- Joins the two horizontal ring tubes of a wheeled stand that carries a telescope.
- Both rings are steel tube of 35 mm outside diameter with a 3 mm wall. The lower centreline has a radius of 586 mm at height 165; the upper, 627 mm at height 390.
- It is welded to both rings, and lies in a vertical plane through the stand's middle.
- Two of the ten also take a 28 mm brace, welded on 36 mm up it from the lower ring's centreline.
- Load: 1.2 kN along it if one upright takes a whole tower's share, and about 560 N across it from the brace.
- Painted with the finished stand; used indoors and in dry weather outdoors.
- 20 a year.

The ring centrelines are √(41² + 225²) = 228.7 mm apart, so the upright leans 10.3°. Steel tube of 32 × 3 welds readily to the rings, and being narrower than their 35 mm it can be coped to sit on them.

Strength hardly matters. 1,200 N on 273 mm² is 4.4 MPa, and the brace's push adds about 9 MPa of bending.

The tube is sawn to 208.7 mm, 10 mm short of each ring's centreline, then coped at both ends to 35.5 mm, which leaves 0.25 mm all round for fit-up. Sawn full length, the cope's horns would run out to feather edges and burn away in the weld. Stopping short leaves them a land of 1.3 mm.

Welding closes both ends, so a 4 mm vent halfway up, on the side toward the stand's middle, lets the hot air out.

CAD program (build123d, mm):

```python
"""Upright. z runs up along the leaning tube from the lower ring's centreline, and x points away from the stand's middle."""

import math
from functools import cache
from build123d import *

RING_TUBE = 35
STRUT_TUBE = 32
TUBE_WALL = 3
NOTCH_PLAY, VENT = 0.5, 4
NOTCH_START = 10                                    # a coped end stops so far short of the ring's middle, and its horns keep a land for the weld
UPPER_R, UPPER_Z, LOWER_R, LOWER_Z = 627, 390, 586, 165
UPRIGHT_LENGTH = math.hypot(UPPER_R - LOWER_R, UPPER_Z - LOWER_Z)
DOWN = (Align.CENTER, Align.CENTER, Align.MAX)


def radial(angle, radius, z=0):
    """A place on the side of a piece: z points outward, y along the piece's axis."""
    return Rot(0, 0, angle) * Pos(radius, 0, z) * Plane.YZ.location


def drill(places, d, depth):
    with Locations(*places):
        Cylinder(d / 2, depth, align=DOWN, mode=Mode.SUBTRACT)


def annulus(outside, inside, z=0):
    with BuildSketch(Plane.XY.offset(z)) as sketch:
        Circle(outside / 2)
        Circle(inside / 2, mode=Mode.SUBTRACT)
    return sketch.sketch


def notch(at, along, d):
    """Copes a tube's end to the tube that it is welded to."""
    with Locations(Plane(at, z_dir=along)):
        Cylinder(d / 2, 8 * d, mode=Mode.SUBTRACT)


def vent(tube_d, z):
    drill([radial(180, tube_d / 2 + 1, z)], VENT, 2 * TUBE_WALL)


@cache
def make_upright():
    with BuildPart() as part:
        extrude(annulus(STRUT_TUBE, STRUT_TUBE - 2 * TUBE_WALL, NOTCH_START), UPRIGHT_LENGTH - 2 * NOTCH_START)
        for z in (0, UPRIGHT_LENGTH):
            notch((0, 0, z), (0, 1, 0), RING_TUBE + NOTCH_PLAY)
        vent(STRUT_TUBE, UPRIGHT_LENGTH / 2)
    return part.part


result = make_upright()
```
